Please house the trip controller of a mine circuit breaker. Its front shows through an 82 x 235 mm opening in the breaker's cover, under a flat clear lid that mustn't press the keys. A steel plate carries it, 47 mm behind the front. Hidden by the cover, this plate runs on 10 mm above and below the case, 48 mm wide.

Positions in mm from the front's centre (right, up):
- display glass 44 x 27, raised 2.5: (0, 56)
- M8 reset switch: (0, 106)
- light guides, 3.2 diameter: (-14, 26), (-8, 8), (2, -16), (20, -22), (22, 27)
- six rubber keys 12 x 9, 20 apart both ways about (0, -46), rising 3.5 from their mat
- circuit board 68 x 206, its face 18 deep, screwed at ±29 across and -95, -20, 95 up; plugs need 22 behind it

Live 1140 V parts are near, so it mustn't feed a fire. 300 a year.

Thirteen openings, ten screw bosses and a recess would take many cuts in sheet. A mould forms them in one shot, and since all of them face front or rear, it needs no slides. ABS V0 is flame-retardant.

The front measures 81 x 234 mm, 0.5 mm clear of the cover all round. Walls and face are 2.5 mm thick, so they cool evenly, and the display's raised glass ends flush with the face. The face lies 3 mm below the rim. The keys stand 1 mm proud of it and stay 2 mm clear of the lid. The reset switch's hole is 8.2 mm, as 8 mm would leave its M8 thread only about 0.02 mm of play, less than a moulded hole can be held to.

Six bosses, 12.5 mm long, hold the board at its depth, and four in the corners take the lid. All are cored to 2.3 mm for tapping screws. Two ears at the rear, 3 mm thick, are screwed to the steel plate from the front and disappear behind the cover.

The outer and inner walls have 0.5° of draft and the board's bosses 1°. The gate is on the rear rim, out of sight.

CAD program (build123d, mm):

```python
"""Controller case."""

import math
from build123d import *

def corners(u, v):
    return [(a * u, b * v) for a in (-1, 1) for b in (-1, 1)]


CONTROLLER = (81, 234, 47)
DISPLAY_V = 56
RESET_V = 106
FAULT_LAMPS, KEYS_V = [(-14, 26), (-8, 8), (2, -16), (20, -22), (22, 27)], -46  # places of the light guides, and the height of the keys' middle
KEYS = [(u, KEYS_V + v) for v in (10, -10) for u in (-20, 0, 20)]
CONTROLLER_CORNERS, CONTROLLER_BOSSES, CONTROLLER_EARS = corners(35.5, 112), [(u, v) for u in (-29, 29) for v in (-95, -20, 95)], corners(18, 122.5)
CONTROLLER_FACE = (3, 5.5)
BOARD_DEPTH = 18
CUT = Mode.SUBTRACT


def across(axis, at):
    """The sketch plane square to an axis: x gives (y, z), y gives (x, z), z gives (x, y)."""
    return {"x": Plane.YZ.offset(at), "y": Plane.XZ.offset(-at), "z": Plane.XY.offset(at)}[axis]


def prism(axis, sketch, start, end, mode=Mode.ADD, taper=0):
    """Extrudes a sketch along an axis."""
    way = Vector(*[float(axis == a) for a in "xyz"]) * math.copysign(1, end - start)
    extrude(across(axis, start) * sketch, amount=abs(end - start), dir=way, taper=taper, mode=mode)


def bosses(axis, points, d, start, end, mode=Mode.ADD, taper=0):
    with BuildSketch() as rounds:
        with Locations(*points):
            Circle(d / 2)
    prism(axis, rounds.sketch, start, end, mode, taper)


def holes(axis, points, d, start, end):
    bosses(axis, points, d, start, end, CUT)


def pads(axis, points, w, h, r, start, end, mode=Mode.ADD, taper=0):
    with BuildSketch() as shapes:
        with Locations(*points):
            if 2 * r >= min(w, h):
                SlotOverall(max(w, h), min(w, h), rotation=90 * (h > w))
            elif r:
                RectangleRounded(w, h, r)
            else:
                Rectangle(w, h)
    prism(axis, shapes.sketch, start, end, mode, taper)


def windows(axis, points, w, h, r, start, end, taper=0):
    pads(axis, points, w, h, r, start, end, CUT, taper)


w, h, deep = CONTROLLER
face, behind = CONTROLLER_FACE
with BuildPart() as case:
    pads("z", [(0, 0)], w + 0.8, h + 0.8, 3.4, -deep, 0, taper=0.5)
    pads("z", [(0, 0)], 48, h + 20, 3, -deep, 3 - deep)  # ears
    windows("z", [(0, 0)], w - 5, h - 5, 1, -face, 0)
    windows("z", [(0, 0)], w - 4.2, h - 4.2, 1.4, -deep, -behind, 0.5)
    fillet(case.edges().filter_by_position(Axis.Z, -behind - 0.1, 0.1 - behind), 0.8)
    bosses("z", CONTROLLER_CORNERS, 7.6, 0, -behind - 3)
    bosses("z", CONTROLLER_BOSSES, 6.5, -behind, -BOARD_DEPTH, taper=1)
    bosses("z", CONTROLLER_CORNERS, 2.3, 0, -behind - 3, CUT, 0.5)
    bosses("z", CONTROLLER_BOSSES, 2.3, -BOARD_DEPTH, -behind, CUT, 0.5)
    holes("z", CONTROLLER_EARS, 3.4, -deep, 3 - deep)
    windows("z", [(0, DISPLAY_V)], 44.4, 27.4, 0, -behind, 0)
    holes("z", [(0, RESET_V)], 8.2, -behind, 0)  # clears the switch's M8 thread
    holes("z", FAULT_LAMPS, 3.1, -behind, 0)
    windows("z", KEYS, 12.4, 9.4, 2.2, -behind, 0)

result = case.part
```
